A spring-loaded rolling diaphragm keeps a small hydraulic reservoir under pressure, and this cover closes its air side. From the joint face, the base offers a 71 mm recess 3.5 mm deep, with four M6 threads on an 80 mm circle, at 45° to the upright, and the diaphragm's rubber bead, 65.6 mm inside and 2.5 mm thick, lies on the recess's floor and must be squeezed to 2 mm, while its 1 mm skin runs inward along that floor; the spring, 42 mm across and 38.5 mm long as fitted, starts 13.5 mm beyond the joint, inside a follower whose 61.6 mm rim stands at 39 mm and must be guided and stopped after 12 mm more. The air must breathe and bilge water must drain with the axis level; short peaks of 8 bar may press the follower on its stop, and 1,000 are needed a year.

All the main shapes are round about one axis, so the cover is turned from 6061-T6 and then drilled. Black anodising protects it from the bilge.

The spring ends 13.5 + 38.5 = 52 mm from the joint. It sits there in a recess 43 mm wide and 1 mm deep. Round this recess the cup's floor lies at 51 mm, where it stops the follower's rim after its 12 mm. The 62 mm bore guides that rim, inside a 2.5 mm wall.

A 70.9 mm pilot, 1.5 mm deep, centres the cover and leaves 2 mm for the bead. A 65 mm lip stands inside the bead and keeps it from being drawn inward.

The flange is 91 mm wide and 7.5 mm thick. At 8 bar the oil pushes on all that lies within the bead's 65.6 mm, with 3,380 × 0.8 = 2,700 N, or 680 N a screw.

A 5 mm vent lets the air breathe. Four 5 mm weep holes lie 28.3 mm from the axis, so the edge of one of them comes within 0.2 mm of the bore's lowest line. Holes of 1.5 mm would be too small to drain it surely: surface tension can hold 4 × 0.072 / 0.0015 = 190 Pa, or nearly 20 mm of water, behind such a hole. Behind a 5 mm hole it holds at most 4 × 0.072 / 0.005 = 58 Pa, or 6 mm, before the water breaks through and runs out.

The model, in build123d:

```python
"""Reservoir cover."""

from collections import namedtuple
from math import cos, radians, sin, tan
from build123d import *

CLEAR_M6 = 6.6
DRILL_POINT = 140
LEAD = 0.4
B_PORT_SLANT = 15
TANK_D = 91
COVER_FLANGE_T, CUP_D, CUP_L, DOME_D, DOME_TOP_D, DOME_L, VENT_D = 7.5, 67, 54.5, 35, 24, 6, 5
COVER_PCD = 80
WEEP_D = 5  # surface tension would hold water behind much smaller holes
WEEP_PCD = 56.6  # their edges come within 0.2 of the bore
TANK_BORE = 62
RIM_D = 71
COVER_PILOT_L = 1.5
CUP_DEEP = 51
BEAD_SQUEEZED = 2
COVER_LIP_D = 65
SPRING_SEAT_D = 43
SPRING_SEAT_L = 1
SKIN_T = 1
Bore = namedtuple("Bore", "name spots how d depth under pitch lead", defaults=(0, 0, 0))
NORMALS = {"+X": (1, 0, 0), "-X": (-1, 0, 0), "+Y": (0, 1, 0), "-Y": (0, -1, 0), "+Z": (0, 0, 1), "-Z": (0, 0, -1),
           "slanted": (cos(radians(B_PORT_SLANT)), -sin(radians(B_PORT_SLANT)), 0)}


def pilot_d(bore):
    """The drill that goes before a tap, reamer or boring head."""
    return {"tapped": round(bore.d - bore.pitch, 1), "reamed": bore.d - 0.2, "bored": round(bore.d - 0.5, 1)}.get(bore.how, bore.d)


def point_length(d):
    return d / 2 / tan(radians(DRILL_POINT / 2))


def half_section(points):
    """A face in the xz plane through (radius, z) points."""
    with BuildSketch(Plane.XZ) as section:
        Polygon(*points, align=None)
    return section.sketch


def turn(points, mode=Mode.ADD):
    """Revolves an outline of (radius, z) points, closed along the z axis."""
    ends = [(0, z) for r, z in (points[-1], points[0]) if r]
    revolve(half_section([*points, *ends]), Axis.Z, mode=mode)


def bore_outline(bore):
    r, drill = bore.d / 2, pilot_d(bore) / 2
    if bore.how == "coned":
        return [(0, 0), (r + bore.lead, 0), (r, -bore.depth), (0, -bore.depth)]
    points = [(r + bore.lead, 0), (r, -bore.lead)] if bore.lead else [(r, 0)]
    points.append((r, -bore.depth))
    if bore.under:
        points += [(drill, -bore.depth), (drill, -bore.under)]
    pointed = bore.how == "drilled" or bore.under
    return [(0, 0), *points, (0, points[-1][1] - (point_length(2 * drill) if pointed else 0))]


def cut_holes(table):
    """Cuts a hole table, {face: [Bore, ...]}, into the part that is being built."""
    for face, bores in table.items():
        for bore in bores:
            tool = Solid.revolve(half_section(bore_outline(bore)).face(), 360, Axis.Z)
            with Locations(*[Plane(spot, z_dir=NORMALS[face]).location for spot in bore.spots]):
                add(tool, mode=Mode.SUBTRACT)


COVER_SCREWS = [(COVER_PCD / 2 * cos(radians(a)), COVER_PCD / 2 * sin(radians(a))) for a in (45, 135, 225, 315)]
LEDGE_Z = -COVER_PILOT_L - BEAD_SQUEEZED  # from the cover's joint face
LIP_Z = LEDGE_Z + SKIN_T
COVER_OUTLINE = [(COVER_LIP_D / 2 - 0.2, LIP_Z), (COVER_LIP_D / 2, LIP_Z + 0.2), (COVER_LIP_D / 2, -COVER_PILOT_L),
                 (RIM_D / 2 - 0.05 - LEAD, -COVER_PILOT_L), (RIM_D / 2 - 0.05, LEAD - COVER_PILOT_L), (RIM_D / 2 - 0.05, 0), (TANK_D / 2 - LEAD, 0), (TANK_D / 2, LEAD),
                 (TANK_D / 2, COVER_FLANGE_T - 0.6), (TANK_D / 2 - 0.6, COVER_FLANGE_T), (CUP_D / 2, COVER_FLANGE_T), (CUP_D / 2, CUP_L - 0.6), (CUP_D / 2 - 0.6, CUP_L),
                 (DOME_D / 2, CUP_L), (DOME_TOP_D / 2, CUP_L + DOME_L)]
COVER_ROOM = [(TANK_BORE / 2 + LEAD, LIP_Z), (TANK_BORE / 2, LIP_Z + LEAD), (TANK_BORE / 2, CUP_DEEP), (SPRING_SEAT_D / 2, CUP_DEEP), (SPRING_SEAT_D / 2, CUP_DEEP + SPRING_SEAT_L)]
COVER_VENT = Bore("vent", [(0, 0, CUP_L + DOME_L)], "drilled", VENT_D, CUP_L + DOME_L - CUP_DEEP)
COVER_HOLES = {"-Z": [Bore("screws", [(x, y, 0) for x, y in COVER_SCREWS], "drilled", CLEAR_M6, COVER_FLANGE_T + 0.5)],
               "+Z": [Bore("weep holes", [(x * WEEP_PCD / 2, y * WEEP_PCD / 2, CUP_L) for x, y in ((1, 0), (0, 1), (-1, 0), (0, -1))], "drilled", WEEP_D, CUP_L - CUP_DEEP + 0.5)]}

with BuildPart() as cover:
    turn(COVER_OUTLINE)
    turn(COVER_ROOM, Mode.SUBTRACT)
    cut_holes({"+Z": [COVER_VENT]})
    cut_holes(COVER_HOLES)

result = cover.part
```
